We need the pressure body of a motor-driven DN50 gate valve, 2,000 a year. Measure from the pipe axis at mid-length.

- **Pipes:** EN 1092-1 DN50 PN16 flanges, 250 mm face to face, pipe bore 54 mm.
- **Wedge:** faces slope 5° each, 28 mm apart on the axis and closer below. They can seal on a ring 50 to 58 mm across. Guide grooves are 8 mm wide, with floors 29 mm to either side. The grooved ears reach 33.5 mm out, are 16 mm thick and 32 mm tall, and rise 59.5 mm from the axis. The wedge is cast in 316; its disc, without ears and stem boss, is 62 mm wide and 66 mm tall, with 32 mm of that below the axis.
- **Bonnet:** underside at 109.7 mm; four M12 studs on 116 mm; spigot 73.85 mm across, 8 mm long. A 99.5 mm male face, 2.8 mm deep, presses a gasket 86 × 99.5 × 1.4 mm.

It sees 16 bar, 24 on test, and stands outdoors unpainted. A stalled drive pushes the wedge down with 22 kN, about 59 kN on each seat.

The body must hold pressure, guide the wedge and resist being spread by it. I cast it in 304 by lost wax: it needs no paint, and the chamber and ribs come out finished. Flanges, joint and seats are then cut, and the seats lapped.

The chamber is 71 mm inside, 1 mm clear of the wedge's ears, with a 7 mm wall. Ribs 6 mm wide stand 30 mm from the axis and guide the ears over the whole lift. Their pointed tops find the grooves at assembly.

Each seat is the end of a stub, 50 mm inside and 58 outside. At 59 kN its 679 mm² carries 87 MPa. Behind the seat the stub thickens towards the wall, where bending is worst.

The seats are bare 304, and a 316 wedge would gall on them from about 15 MPa, far below those 87. So I have asked the wedge's designer to cast it in Nitronic 60 (CF10SMnN) instead, to the same shape. That stands over 300 MPa on 304, so the seats need no hard facing, but they rely on that wedge.

The gasket lies in a 100 mm recess, 2.5 mm deep, so it cannot blow out. The waterway widens to 54 mm at the flange faces to meet the pipe. The necks have 4 mm walls: 16 MPa at 24 bar, though thinner than valve standards ask.

The model, in FreeCAD:

```python
"""Body."""

import math
import FreeCAD as App
import Part
from FreeCAD import Vector

LENGTH = 250
FLANGE_D, FLANGE_T = 165, 18
RAISED_D, RAISED_H = 102, 3
FLANGE_PCD, FLANGE_HOLE = 125, 18
FLANGE_FRONT = LENGTH / 2 - RAISED_H
FLANGE_BACK = FLANGE_FRONT - FLANGE_T
HUB_D, HUB_L, HUB_R = 60, 7, 3
EDGE = 0.5  # chamfer of turned edges
NECK_D, NECK_BLEND = 58, 6
CHAMBER_D = 85
BELLY_R, BELLY_HALF, BELLY_END_R, BELLY_BLEND = 50, 37, 20, 20
BORE, MOUTH_D = 50, 54  # the waterway widens to the pipe's bore within each flange
WALL, BELLY_WALL, JOINT_R = 7, 9, 5
BODY_TOP, BODY_JOINT_T = 108, 14
SEAT_D, SEAT_GAP, SEAT_ANGLE = 58, 28, 5  # gap on the pipe's axis
STUB_X, STUB_ROOT_D = 18, 72  # behind each seat its stub thickens toward the wall
GUIDE_W, GUIDE_Y, GUIDE_TOP, GUIDE_LEAD = 6, 30, 76, 10  # pointed at the top to find the wedge's grooves
JOINT_D = 140
STUD_PCD = 116
STUD_HOLE = 13.5
SPIGOT_D = 74
SPIGOT_H = 8
RECESS_D = 100
RECESS_H = 2.5
WEDGE_H = 66

ORIGIN = Vector(0, 0, 0)
X, Y, Z = Vector(1, 0, 0), Vector(0, 1, 0), Vector(0, 0, 1)


def outline(*corners):
    """A face through corners (u, v) or (u, v, fillet radius)."""
    points = [Vector(c[0], 0, c[1]) for c in corners]
    path = []
    for i, corner in enumerate(corners):
        p = points[i]
        if len(corner) == 2:
            path.append((p,))
            continue
        radius = corner[2]
        u = (points[i - 1] - p).normalize()
        v = (points[(i + 1) % len(points)] - p).normalize()
        half = u.getAngle(v) / 2
        reach = radius / math.tan(half)
        middle = (u + v).normalize() * (radius / math.sin(half) - radius)
        path.append((p + u * reach, p + middle, p + v * reach))
    edges = []
    last = path[-1][-1]
    for place in path:
        if (place[0] - last).Length > 1e-6:
            edges.append(Part.LineSegment(last, place[0]).toShape())
        if len(place) == 3:
            edges.append(Part.Arc(*place).toShape())
        last = place[-1]
    return Part.Face(Part.Wire(edges))


def bolt_circle(pcd):
    """Four places that straddle the centre lines."""
    angles = [math.radians(a) for a in (45, 135, 225, 315)]
    return [(pcd / 2 * math.cos(a), pcd / 2 * math.sin(a)) for a in angles]


def rims(part, d):
    """The round edges of that diameter."""
    return [e for e in part.Edges
            if not e.Degenerated and isinstance(e.Curve, Part.Circle) and abs(2 * e.Curve.Radius - d) < 0.01]


def new_edges(shape, *parts):
    """The edges of shape that lie on no edge of the parts it was made from."""
    old = Part.Compound([e for part in parts for e in part.Edges if not e.Degenerated])
    found = []
    for e in shape.Edges:
        if e.Degenerated:
            continue
        point = e.valueAt(e.FirstParameter + 0.4 * (e.LastParameter - e.FirstParameter))
        if Part.Vertex(point).distToShape(old)[0] > 0.01:
            found.append(e)
    return found


def pipe(d, length):
    """A cylinder along the pipe's axis, centred."""
    return Part.makeCylinder(d / 2, length, Vector(0, 0, -length / 2)).rotated(ORIGIN, Y, 90)


def taper(gap):
    """The room between two seat planes that lie gap apart on the pipe's axis."""
    reach = WEDGE_H / 2 + 2
    lean = reach * math.tan(math.radians(SEAT_ANGLE))
    face = outline((lean - gap / 2, -reach), (gap / 2 - lean, -reach), (gap / 2 + lean, reach), (-lean - gap / 2, reach))
    return face.translated(Vector(0, -reach, 0)).extrude(Vector(0, 2 * reach, 0))


def chamber(top, inset=0, belly_inset=0):
    """The upright chamber and the belly round the wedge; with insets, the room inside."""
    x, r = BELLY_HALF - inset, BELLY_END_R - inset / 2
    radius = CHAMBER_D / 2 - inset
    diagonal = radius * math.sqrt(0.5)
    bottom = Part.Arc(Vector(0, 0, -radius), Vector(diagonal, 0, -diagonal), Vector(radius, 0, 0)).toShape()
    sides = Part.makePolygon([Vector(radius, 0, 0), Vector(radius, 0, top), Vector(0, 0, top), Vector(0, 0, -radius)])
    upright = Part.Face(Part.Wire([bottom] + sides.Edges)).revolve(ORIGIN, Z, 360)

    crown = Part.Arc(Vector(-x, 0, r), Vector(0, 0, BELLY_R - belly_inset), Vector(x, 0, r)).toShape()
    ends = Part.makePolygon([Vector(x, 0, r), Vector(r, 0, 0), Vector(-r, 0, 0), Vector(-x, 0, r)])
    belly = Part.Face(Part.Wire([crown] + ends.Edges)).revolve(ORIGIN, X, 360)

    shell = upright.fuse(belly)
    return shell.makeFillet(BELLY_BLEND + belly_inset, new_edges(shell, upright, belly))


def body_casting(stock=0.0):
    """The body before drilling, with stock on the faces that are cut."""
    back, front, rim = FLANGE_BACK - stock, FLANGE_FRONT + stock, FLANGE_D / 2 + stock
    under = BODY_TOP - BODY_JOINT_T

    room = chamber(BODY_TOP + stock, WALL, BELLY_WALL)
    # the necks run on to the seats
    stubs = outline((-CHAMBER_D / 2, 0), (CHAMBER_D / 2, 0), (CHAMBER_D / 2, STUB_ROOT_D / 2), (STUB_X, SEAT_D / 2),
                    (-STUB_X, SEAT_D / 2), (-CHAMBER_D / 2, STUB_ROOT_D / 2)).revolve(ORIGIN, X, 360)
    hollow = room.cut(stubs)
    hollow = hollow.makeFillet(2.5, new_edges(hollow, room, stubs))

    guide = outline((-GUIDE_W / 2, -BELLY_R), (GUIDE_W / 2, -BELLY_R), (GUIDE_W / 2, GUIDE_TOP, 10),
                    (0, GUIDE_TOP + GUIDE_LEAD, 1), (-GUIDE_W / 2, GUIDE_TOP, 10))
    guides = [guide.translated(Vector(0, side * GUIDE_Y, 0)).extrude(Vector(0, side * BELLY_R, 0)) for side in (-1, 1)]
    room = hollow
    hollow = room.cut(guides)
    hollow = hollow.makeFillet(1.2, new_edges(hollow, room, *guides))

    seat_gap = pipe(SEAT_D + 2 * EDGE, LENGTH).common(taper(SEAT_GAP - stock))

    upright = chamber(under - JOINT_R)
    neck = pipe(NECK_D, 2 * FLANGE_BACK)
    body = upright.fuse(neck)
    body = body.makeFillet(NECK_BLEND, new_edges(body, upright, neck))

    flange = outline((FLANGE_BACK - HUB_L - 2, 0), (LENGTH / 2 + stock, 0), (LENGTH / 2 + stock, RAISED_D / 2), (front, RAISED_D / 2 + RAISED_H),
                     (front, rim), (back, rim), (back, HUB_D / 2, HUB_R - stock), (FLANGE_BACK - HUB_L, HUB_D / 2),
                     (FLANGE_BACK - HUB_L - 2, NECK_D / 2)).revolve(ORIGIN, X, 360)
    joint = outline((0, under - JOINT_R), (CHAMBER_D / 2, under - JOINT_R), (CHAMBER_D / 2, under, JOINT_R), (JOINT_D / 2 - EDGE, under),
                    (JOINT_D / 2 + stock, under + EDGE + stock), (JOINT_D / 2 + stock, BODY_TOP + stock),
                    (0, BODY_TOP + stock)).revolve(ORIGIN, Z, 360)
    body = body.fuse([flange, flange.rotated(ORIGIN, Z, 180), joint])
    body = body.cut([hollow, seat_gap])
    return body.cut(pipe(BORE, 2 * LENGTH))


body = body_casting()
cuts = [
    Part.makeCylinder(SPIGOT_D / 2, SPIGOT_H, Vector(0, 0, BODY_TOP - SPIGOT_H)),
    Part.makeCylinder(RECESS_D / 2, RECESS_H, Vector(0, 0, BODY_TOP - RECESS_H)),
]
for x, y in bolt_circle(STUD_PCD):
    cuts.append(Part.makeCylinder(STUD_HOLE / 2, BODY_JOINT_T, Vector(x, y, BODY_TOP - BODY_JOINT_T)))
for side in (1, -1):
    cuts.append(Part.makeCone(BORE / 2, MOUTH_D / 2, FLANGE_T + RAISED_H, Vector(side * FLANGE_BACK, 0, 0), Vector(side, 0, 0)))
for x in (FLANGE_BACK, -LENGTH / 2):
    for y, z in bolt_circle(FLANGE_PCD):
        cuts.append(Part.makeCylinder(FLANGE_HOLE / 2, FLANGE_T + RAISED_H, Vector(x, y, z), X))
body = body.cut(cuts)

edges = rims(body, FLANGE_D)
edges += [e for e in rims(body, JOINT_D) if abs(e.CenterOfMass.z - BODY_TOP) < 0.01]
edges += [e for e in rims(body, SPIGOT_D) if abs(e.CenterOfMass.z - (BODY_TOP - RECESS_H)) < 0.01]
body = body.makeChamfer(EDGE, edges)

result = body
Part.show(result)
```
